Two of these form the walls of a quadcopter's narrow body, standing on a 2 mm deck with inner faces 14.5 mm from the centreline. Measured as (y to the rear, height) from mid-deck, M3 screws tie them at (-52.5, 3.5), (-34.2, 35.1), (41, 20.5) and (46, 3.5) mm, each clamping with 833 N on a 10 mm² post end at worst. A camera pivots on an M2 screw at (-43.1, 19.8), with an M2 lock screw 6.3 mm below it that swings with it from 15 to 45 degrees. Deck notches span y -57.05 to -48.95 and 44.45 to 50.55. Boards 36 mm square, centred at y 0 and stacked 20 mm high, stick out past the walls, and propellers sweep to 20.8 mm from the centreline. Walls must be light, insulating and open to radio; 800 a year.

A flat plate with plain through features can serve either side, so one routed shape covers both. Phenolic laminate meets the insulation and radio needs. At 2 mm thick its outer face is 16.5 mm from the centreline, 4.3 mm clear of the propellers.

A large arch lets the boards through, with about 26 mm of height at their front edge. Two tabs, 8 and 6 mm long and 1.9 mm deep, drop into the deck notches with 0.05 mm of play at each end and locate the wall. Reliefs of 0.9 mm radius at the tab roots let it seat fully on the deck.

The camera has a 2.2 mm pivot hole and a 90-degree slot for its lock screw. The four tie holes keep square edges, because the posts press there with up to 83 MPa and need the whole face. A crescent window opens the wall round the camera.

The part in FreeCAD (millimetres):

```python
"""Side plate. Lies flat: x is the craft's y, and y the height above the deck. Its holes keep square edges, as seats for the standoffs."""

import math
import FreeCAD as App
import Part
from FreeCAD import Vector

SIDE_T = 2
M3_CLEAR = 3.2
M2_CLEAR = 2.2
CAMERA_TILT = 30
NOSE_TO_PIVOT, PIVOT_TO_BROW = 18.8, 17.7  # as far apart as the camera needs to swing from 15 to 45 degrees
CAMERA_SLOT_R, CAMERA_SLOT = 6.3, (180, 90)  # the slot's start and sweep
CAMERA_UP = (math.sin(math.radians(CAMERA_TILT)), math.cos(math.radians(CAMERA_TILT)))
LOW_H = 3.5
NOSE_Y, TAIL_Y = -52.5, 46
NOSE_PIN, TAIL_PIN, ROOF_PIN = (NOSE_Y, LOW_H), (TAIL_Y, LOW_H), (41, 20.5)
CAMERA_PIVOT = tuple(at + NOSE_TO_PIVOT * up for at, up in zip(NOSE_PIN, CAMERA_UP))
BROW_PIN = tuple(at + PIVOT_TO_BROW * up for at, up in zip(CAMERA_PIVOT, CAMERA_UP))
LONG_PINS = [BROW_PIN, ROOF_PIN, TAIL_PIN]
FOOT_NOSE_Y, FOOT_TAIL_Y = -57, 50.5
HULL = [(FOOT_TAIL_Y, 0, 1), (FOOT_TAIL_Y, 22.5, 13), (-1, 42, 200), (-60, 38.5, 18), (-64.5, 23, 4), (-71, 20, 3), (FOOT_NOSE_Y, 0.5, 1.5)]
ARCH = [(-33, 0, 10), (-19, 30.5, 21), (8, 29.5, 60), (40.5, 21, 15), (40.5, 0, 0.5)]
CRESCENT = [(-52.7, 15.5, 1.5), (-59.8, 17.5, 1.5), (-56, 31.5, 12), (-42.5, 31.5, 8), (-30.5, 22, 1.5), (-52.7, 29, 7.5)]
TABS = [(FOOT_NOSE_Y, -49), (44.5, FOOT_TAIL_Y)]  # from y to y
TAB_H = 1.9
TAB_R = 0.3
RELIEF_R = 0.9  # lets the cutter clear the inside corners of tabs and notches


def outline(rows):
    """A face with straight sides between the rows, each corner rounded by its radius."""
    points = [Vector(x, y, 0) for x, y, _ in rows]
    corners = []
    for i, (_, _, r) in enumerate(rows):
        corner = points[i]
        back = (points[i - 1] - corner).normalize()
        ahead = (points[(i + 1) % len(points)] - corner).normalize()
        half = back.getAngle(ahead) / 2
        setback = r / math.tan(half)
        middle = corner + (back + ahead).normalize() * (r / math.sin(half) - r)
        corners.append((corner + back * setback, middle, corner + ahead * setback))
    edges = []
    for i, (start, middle, end) in enumerate(corners):
        edges.append(Part.LineSegment(corners[i - 1][2], start).toShape())
        if rows[i][2] > 0:
            edges.append(Part.Arc(start, middle, end).toShape())
    return Part.Face(Part.Wire(edges))


def swing(r, angle, past=0):
    """A point around the camera's pivot, moved past the angle along the tangent."""
    a = math.radians(angle)
    x, y = CAMERA_PIVOT
    return Vector(x + r * math.cos(a) - past * math.sin(a), y + r * math.sin(a) + past * math.cos(a), 0)


def camera_slot():
    """The face of the round-ended slot that the camera's second screw swings in."""
    start, sweep = CAMERA_SLOT
    middle, end = start + sweep / 2, start + sweep
    half = M2_CLEAR / 2
    inner, outer = CAMERA_SLOT_R - half, CAMERA_SLOT_R + half
    arcs = [
        Part.Arc(swing(outer, start), swing(outer, middle), swing(outer, end)),
        Part.Arc(swing(outer, end), swing(CAMERA_SLOT_R, end, half), swing(inner, end)),
        Part.Arc(swing(inner, end), swing(inner, middle), swing(inner, start)),
        Part.Arc(swing(inner, start), swing(CAMERA_SLOT_R, start, -half), swing(outer, start)),
    ]
    return Part.Face(Part.Wire([arc.toShape() for arc in arcs]))


nose_tab, tail_tab = ([(y, -TAB_H, TAB_R) for y in tab] for tab in TABS)
(_, nose_root), (tail_root, _) = TABS
up = Vector(0, 0, SIDE_T)
plate = outline([*HULL[1:], *nose_tab, (nose_root, 0, 0), *ARCH, (tail_root, 0, 0), *tail_tab]).extrude(up)

cuts = [outline(CRESCENT).extrude(up), camera_slot().extrude(up)]
for x in (nose_root + RELIEF_R, tail_root - RELIEF_R):
    # only the upper half meets the plate
    cuts.append(Part.makeCylinder(RELIEF_R, SIDE_T, Vector(x, 0, 0), Vector(0, 0, 1), 180))
for x, y in [NOSE_PIN, *LONG_PINS]:
    cuts.append(Part.makeCylinder(M3_CLEAR / 2, SIDE_T, Vector(x, y, 0)))
cuts.append(Part.makeCylinder(M2_CLEAR / 2, SIDE_T, Vector(*CAMERA_PIVOT, 0)))

result = plate.cut(cuts)
Part.show(result)
```
